Design a blade for the rotors of a small quadcopter that turn clockwise, seen from above. Two blades share a rotor, and each aircraft has two such rotors: 400,000 blades a year.

- Pivot: a vertical 2.4 mm pin, 6.6 mm from the rotor axis, in a gap 3.2 mm high. The blade swings freely; spin throws it out.
- The hub's central boss has a radius of 2.3 mm.
- The neighbouring rotor's axis is 131 mm away.
- The top of the rotor's housing is 4.5 mm below the middle of the gap, and a folding arm passes 6.6 mm above it.

A rotor must lift 0.45 N at 8,200 rpm from 3.8 mN·m, and sees 9,100 rpm on a full cell. Blades hit fingers and furniture, and should survive it.

A blade that strikes things should bend and spring back, so it is moulded in polypropylene. The low density helps too: at about 0.5 g, with its centre 25 mm out, it pulls on the pin with 0.0005 × 0.025 × 953² = 11 N at 9,100 rpm.

The tip is 55 mm from the rotor's axis, which leaves 21 mm between neighbouring discs of the same size. At 0.45 N the air goes down through the disc at about 4.4 m/s. It meets the blade at 14° near the root and 5° at the tip. Pitch therefore falls from 22° to 14°, which sets the blade 8° to 9° to the flow at both ends, but over 11° halfway out, where the air comes at 9.5° and the pitch is still 21°. That is close to stall for so small and thin a blade, so lift and torque must be measured on a rotor before the mould is cut. The chord is 14 mm at its widest, or 13 mm seen from above, and 7 mm at the tip.

The eye is 3 mm high with a 2.6 mm bore, so 0.2 mm of play in height and across the pin lets it swing. The blade thins from 2.8 mm beside the eye to 0.9 mm at the tip.

The model, in CadQuery:

```python
"""Clockwise blade. side 1 lifts when it turns anticlockwise, -1 clockwise.
x runs outward from the pin's axis, which is 6.6 mm from the rotor's; z runs up from the middle of the gap."""

import math
import cadquery as cq

PIN_D = 2.4
EYE_D = 6.2
EYE_H = 3
BLADE = [(1.6, 2.2, -2.2, 0, 2.8, 2.6), (4.4, 3.1, -3.1, 2, 2.7, 2.2), (7.2, 4.3, -4.7, 13, 2, 1.1), (10.2, 5.5, -6.5, 20, 1.35, 0.65),
         (13.6, 5.9, -7.1, 22, 1.15, 0.6), (18, 5.7, -6.8, 22, 1.1, 0.6), (24, 5.3, -6.2, 21, 1.05, 0.6), (31, 4.8, -5.5, 19, 1, 0.6),
         (39, 4.2, -4.7, 17, 0.95, 0.6), (48.4, 3.4, -3.7, 14, 0.9, 0.6)]


def on_line(line, y):
    (y0, z0), (y1, z1) = next(p for p in zip(line, line[1:]) if y <= p[1][0] or p[1] is line[-1])
    return z0 + (z1 - z0) * (y - y0) / (y1 - y0)


def blade_rows(count=17):
    """The blade's sections at even steps."""
    steps = [BLADE[0][0] + (BLADE[-1][0] - BLADE[0][0]) * k / (count - 1) for k in range(count)]
    return [[on_line([(row[0], row[i]) for row in BLADE], x) for i in range(len(BLADE[0]))] for x in steps]


def camber_line(row, side):
    """Leading edge, middle and trailing edge of a blade section."""
    x, lead, trail, pitch = row[:4]
    slope, middle = math.tan(math.radians(pitch)), (lead + trail) / 2
    return [cq.Vector(x, side * y, y * slope + lift) for y, lift in ((lead, 0), (middle, 0.002 * pitch * (lead - trail)), (trail, 0))]


side = -1


def section(row):
    line, rises = camber_line(row, side), [cq.Vector(0, 0, t / 2) for t in (row[5], row[4], row[5])]
    upper, lower = [p + r for p, r in zip(line, rises)], [p - r for p, r in zip(line, rises)]
    return cq.Wire.assembleEdges([cq.Edge.makeThreePointArc(*upper), cq.Edge.makeLine(upper[2], lower[2]),
                                  cq.Edge.makeThreePointArc(*lower[::-1]), cq.Edge.makeLine(lower[0], upper[0])])


eye = (
    cq.Workplane("XY")
    .circle(EYE_D / 2)
    .extrude(EYE_H / 2, both=True)
    .faces("<Z")
    .workplane(origin=(0, 0, 0))
    .cskHole(PIN_D + 0.2, PIN_D + 0.8, 90)
)
blade = cq.Workplane(obj=cq.Solid.makeLoft([section(row) for row in blade_rows()]))

result = eye.union(blade)
```
